Behind the finger window of a power module's steel front, this part keeps three fingers away from parts at 425 V. The fingers pull on the steel edge, so it feels only their touch. Measured from the window's middle (x) and the module's underside (y), in mm, the window is 56 wide, from y 28 to 52; the rolled edge above it reaches 3.9 behind the panel and up to y 59.7. A 60 mm fan, duct 57, is centred at y 96 and is screwed through the panel from the front, holes 50 apart, with 4.8 screws that also pass this part. One more such screw, self-tapping, comes through at y 18.5 and reaches 8.5 behind the panel. Free depth behind the panel is 30; one circuit board stands at x 32, with screw heads at y 22 and y 59 that reach in to x 29.2 and begin 18.7 and 22.7 behind the panel, and another board lies below with its top at y 12.2. Air at up to 50 °C enters here. 10,000 a year.

Closed, insulating and flame-retardant points to a moulded cup, and PC-ABS V0 at 10,000 a year carries a simple two-plate mould. The pocket is 57 x 36 mm at its mouth and 20 deep, enough for fingertips. It starts 1 mm below the window and runs up to y 63, so the rolled edge fits inside it.

The cup hangs on a plate 62 mm wide and 2 thick that runs up between panel and fan. The fan's own four screws clamp it, through 5 mm holes, so the top needs no fixings of its own. A 55 mm opening lets the air through.

At the foot a boss 9.8 mm across and 10 high takes the fifth screw; its pilot is about 4 mm, so a 4.8 thread bites 0.4 mm a side. Cup and plate stay at 2 mm, with 1.5° of draft. Everything opens along one direction, without undercuts, and the roots and the pocket's floor are rounded.

CAD program (CadQuery, mm):

```python
"""Finger pull. x from its middle, y from the case's underside, z from the panel's back.

The -5 in the places of fan, pull and boss is from the case's middle and isn't used: all three lie at x 0 here.
"""

import math

import cadquery as cq

FAN_AT, PULL_AT, BOSS_AT = (-5, 96), (-5, 45), (-5, 18.5)  # the pull lies low, so that the module doesn't cock in its bay
FAN_SCREW_CLEAR = 5
PULL, PULL_DEPTH, PULL_WALL, PLATE_W, PLATE_Z = (57, 36), 20, 2, 62, (23, 126)  # the pocket, on a plate that is clamped under the fan
PULL_BOSS, PULL_BOSS_H, PULL_PILOT, DRAFT = 9.8, 10, 4, 1.5
FAN_P = 50  # pitch of the four screw holes
FAN_BORE = 57  # air duct's inner diameter

# the plate's outline, with a round tab for the boss
x, (y0, y1), r = PLATE_W / 2, PLATE_Z, 5
tab_r, tab_y = PULL_BOSS / 2 + 1, BOSS_AT[1]
tab_top = tab_y + 4
angle = math.asin((y0 - tab_top) / tab_r)
neck_x = tab_r * math.cos(angle)
mid_x, mid_y = tab_r * math.cos(angle / 2), tab_top + tab_r * math.sin(angle / 2)

pull = (
    cq.Workplane("XY")
    .moveTo(-tab_r, tab_y)
    .threePointArc((0, tab_y - tab_r), (tab_r, tab_y))
    .lineTo(tab_r, tab_top)
    .threePointArc((mid_x, mid_y), (neck_x, y0))
    .lineTo(x - r, y0)
    .tangentArcPoint((x, y0 + r), relative=False)
    .lineTo(x, y1 - r)
    .tangentArcPoint((x - r, y1), relative=False)
    .lineTo(-x + r, y1)
    .tangentArcPoint((-x, y1 - r), relative=False)
    .lineTo(-x, y0 + r)
    .tangentArcPoint((-x + r, y0), relative=False)
    .lineTo(-neck_x, y0)
    .threePointArc((-mid_x, mid_y), (-tab_r, tab_top))
    .close()
    .extrude(PULL_WALL, taper=DRAFT)
)


def pocket(wall):
    outline = cq.Sketch().rect(PULL[0] + 2 * wall, PULL[1] + 2 * wall).vertices().fillet(3 + wall)
    return (
        cq.Workplane("XY", origin=(0, PULL_AT[1], 0))
        .placeSketch(outline)
        .extrude(PULL_DEPTH + wall, taper=DRAFT)
        .faces(">Z")
        .edges()
        .fillet(1 + wall / 2)
    )


pull = pull.union(pocket(PULL_WALL)).cut(pocket(0))

boss_at = cq.Vector(0, BOSS_AT[1], 0)
boss = cq.Solid.makeCone(PULL_BOSS / 2, PULL_BOSS / 2 - 0.2, PULL_BOSS_H, boss_at)
pilot = cq.Solid.makeCone(PULL_PILOT / 2 - 0.1, PULL_PILOT / 2 + 0.1, PULL_BOSS_H, boss_at)
pull = pull.union(cq.Workplane(obj=boss)).cut(cq.Workplane(obj=pilot))

plate = pull.faces("|Z").filter(lambda face: abs(face.Center().z - PULL_WALL) < 0.1).val()
pull = pull.newObject([edge for root in plate.innerWires() for edge in root.Edges()]).fillet(0.4)

fan = cq.Workplane("XY", origin=(0, FAN_AT[1], 0))
pull = pull.cut(fan.circle(FAN_BORE / 2 - 1).extrude(2 * PULL_WALL))
pull = pull.cut(fan.rarray(FAN_P, FAN_P, 2, 2).circle(FAN_SCREW_CLEAR / 2).extrude(2 * PULL_WALL))

result = pull
```
